The drive of a therapy treadmill lies at its front, ahead of the belt. It needs a cover that keeps feet and fingers out and lets warm air escape. Heights are from the floor, lengths run back from the front end of the frame.

- The frame is 820 mm wide; its underside is at 100 mm.
- A 1.5 kW motor with its bracket stands from 44 to 192 mm, up to 259 mm high.
- The front roller's axis is at 300 mm, 192.5 mm high; its toothed pulley has a radius of 59 mm.
- The belt's top is at 240 mm. The walking surface must be free from 370 mm on.
- On each side, between belt and foot rail, a strip of the deck 19 mm wide lies open, at 237 mm.
- The gap over the moving belt stays under 8 mm.
- Flat side panels close both ends, are welded on and carry the screws.
- 24 a year.

One strip of 1.5 mm DC01 sheet, cut flat and bent three times, makes front, top and both slopes. At 24 a year the press brake needs no special tool for it.

The front wall starts 104 mm above the floor and stands 3 mm ahead of the frame. A slope leads up to the top at 285 mm, which leaves about 25 mm over the motor bracket. Behind the roller the sheet slopes down again and ends 366 mm from the frame's front, 4.5 mm over the belt. That keeps the gap under the 8 mm allowed without touching the belt. The deck beside the belt sets this height, for it lies 3 mm lower, and the toothed pulley turns about 25 mm behind the edge. An edge 7.5 mm over the belt would leave 10.5 mm over the deck, and a thin finger would get in. This one leaves 7.5 mm, and through a slot of up to 8 mm ISO 13857 asks for 20 mm to the moving part.

The motor needs air, so the front wall has 16 upright slots of 80 × 6 mm, about 75 cm² in all. They are too narrow for a finger. The strip is 820 mm wide, as wide as the frame, so that the side panels close it just outside.

CAD program (FreeCAD, mm):

```python
"""Motor hood. y runs backward, and the frame's front end lies at y = -1120; z runs up from the floor."""

import math
import FreeCAD as App
import Part
from FreeCAD import Vector

X = Vector(1, 0, 0)


def outline(corners):
    """A face through corners (point, corner radius)."""
    ends, arcs = [], []
    for k, (spot, radius) in enumerate(corners):
        if not radius:
            ends.append((spot, spot))
            arcs.append(None)
            continue
        a = (corners[k - 1][0] - spot).normalize()
        b = (corners[(k + 1) % len(corners)][0] - spot).normalize()
        half = a.getAngle(b) / 2
        reach = radius / math.tan(half)
        start, end = spot + a * reach, spot + b * reach
        middle = spot + (a + b).normalize() * (radius / math.sin(half) - radius)
        ends.append((start, end))
        arcs.append(Part.Arc(start, middle, end).toShape())
    edges = []
    for k, arc in enumerate(arcs):
        if arc:
            edges.append(arc)
        edges.append(Part.LineSegment(ends[k][1], ends[(k + 1) % len(ends)][0]).toShape())
    return Part.Face(Part.Wire(edges))


def folded(path, t, r, x=0):
    """The section, at x, of a sheet t thick whose middle follows path (y, z); r is the inside radius."""
    spots, left, right = [Vector(x, *p) for p in path], [], []
    for k, spot in enumerate(spots):
        a = (spot - spots[k - 1] if k else spots[1] - spot).normalize()
        b = (spots[k + 1] - spot).normalize() if k + 1 < len(spots) else a
        step, turn = X.cross(a + b) * (t / 2 / (1 + a.dot(b))), a.cross(b).x
        for side, row in ((1, left), (-1, right)):
            row.append((spot + step * side, 0 if abs(turn) < 1e-6 else r if turn * side > 0 else r + t))
    return outline(right + left[::-1])


BASE_TOP = 100
SIDE_SECTION = (50, 80, 4)
SIDE_X = 385
TREAD_FRONT = -1120
TREAD_HALF = SIDE_X + SIDE_SECTION[0] / 2
DECK_ENDS = (-758, 725)
HOOD_T = 1.5
HOOD = [(TREAD_FRONT - 3, BASE_TOP + 4), (TREAD_FRONT - 3, 245), (TREAD_FRONT + 45, 285), (DECK_ENDS[0] - 35, 285), (DECK_ENDS[0] + 4, 245)]  # ends 4.5 over the belt, 7.5 over the deck beside it


def make_slot(length, width, depth):
    """An upright slot centred on the origin, cut towards -y."""
    r, h = width / 2, (length - width) / 2
    edges = [
        Part.LineSegment(Vector(r, 0, -h), Vector(r, 0, h)),
        Part.Arc(Vector(r, 0, h), Vector(0, 0, h + r), Vector(-r, 0, h)),
        Part.LineSegment(Vector(-r, 0, h), Vector(-r, 0, -h)),
        Part.Arc(Vector(-r, 0, -h), Vector(0, 0, -h - r), Vector(r, 0, -h)),
    ]
    return Part.Face(Part.Wire([e.toShape() for e in edges])).extrude(Vector(0, -depth, 0))


def make_motor_hood():
    hood = folded(HOOD, HOOD_T, 2.5, x=-TREAD_HALF).extrude(Vector(2 * TREAD_HALF, 0, 0))
    slot = make_slot(80, 6, 6)
    slots = [slot.translated(Vector(20 * (i - 7.5), TREAD_FRONT, 175)) for i in range(16)]
    return hood.cut(slots)


result = make_motor_hood()
Part.show(result)
```
